Closure for the filler of a 15 L tank on a crop-spraying drone.

- Neck: male thread M80 × 3. Its top has a sealing bead 1 mm wide, about 73 mm across. A flange lies 22 mm below the top.
- Gasket: rubber, 2 mm thick, just over 80 mm outside and 66 mm inside. It must stay in the closure when that is taken off.
- Vent valve: snaps into an 8 mm hole in a 3 mm wall. It lets air in through its middle. Its rubber umbrella, 22 mm across, lies on the outside and lets warm air out from below; the wall must provide the way for that air, between 5 and 10 mm from the centre.
- Opened by hand in wet gloves, many times a day.
- Pesticides, sun, splashing liquid.
- 200 a year.

At 200 a year a threaded mould would not pay, so the cap is turned from HDPE bar, which stands the same chemicals as the tank.

It is 90 mm across and 21 mm high, with a 3 mm roof to suit the valve. The M80 × 3 thread is 12 mm long, four turns. Above it a plain recess, 80.4 mm wide and 6 mm high, holds the gasket; the crests of the thread keep it from falling out. The skirt ends well above the neck's flange, so the gasket always meets the bead first.

The valve sits in an 8 mm hole in the middle. Four 2 mm holes on a 7 mm radius lead warm air up under its umbrella, which covers them fully.

For wet gloves, twelve grips are milled into the rim, 1.5 mm deep. They start 7 mm above the mouth, leaving a plain band below, and at least 3.3 mm of wall remains behind them.

The part in FreeCAD (millimetres):

```python
"""Tank cap. Its mouth is z = 0."""

import math
import FreeCAD as App
import Part
from FreeCAD import Vector

CAP_D = 90
CAP_H = 21
CAP_T = 3
CAP_BAND = 7
VENT_HOLE = 8
RELIEF_HOLES = 4
RELIEF_HOLE = 2
RELIEF_R = 7
NECK_D = 80


def about_z(points):
    """The half section (radius, z) of a piece that is turned about z."""
    return Part.Face(Part.makePolygon([Vector(r, 0, z) for r, z in points + points[:1]]))


def polar(radius, count, z):
    """Points evenly spaced on a circle about z."""
    angles = [2 * math.pi * i / count for i in range(count)]
    return [Vector(radius * math.cos(a), radius * math.sin(a), z) for a in angles]


outer, thread, roof = CAP_D / 2, NECK_D / 2, CAP_H - CAP_T
section = about_z([(thread, 0), (outer, 0), (outer, CAP_H - 2), (outer - 2, CAP_H), (VENT_HOLE / 2, CAP_H), (VENT_HOLE / 2, roof), (thread + 0.2, roof), (thread + 0.2, roof - 6), (thread, roof - 6)])
cap = section.revolve(Vector(0, 0, 0), Vector(0, 0, 1), 360)

cutters = [Part.makeCylinder(5, CAP_H, p) for p in polar(outer + 3.5, 12, CAP_BAND)]
cutters += [Part.makeCylinder(RELIEF_HOLE / 2, CAP_H + 2, p) for p in polar(RELIEF_R, RELIEF_HOLES, -1)]

result = cap.cut(cutters).removeSplitter()
Part.show(result)
```
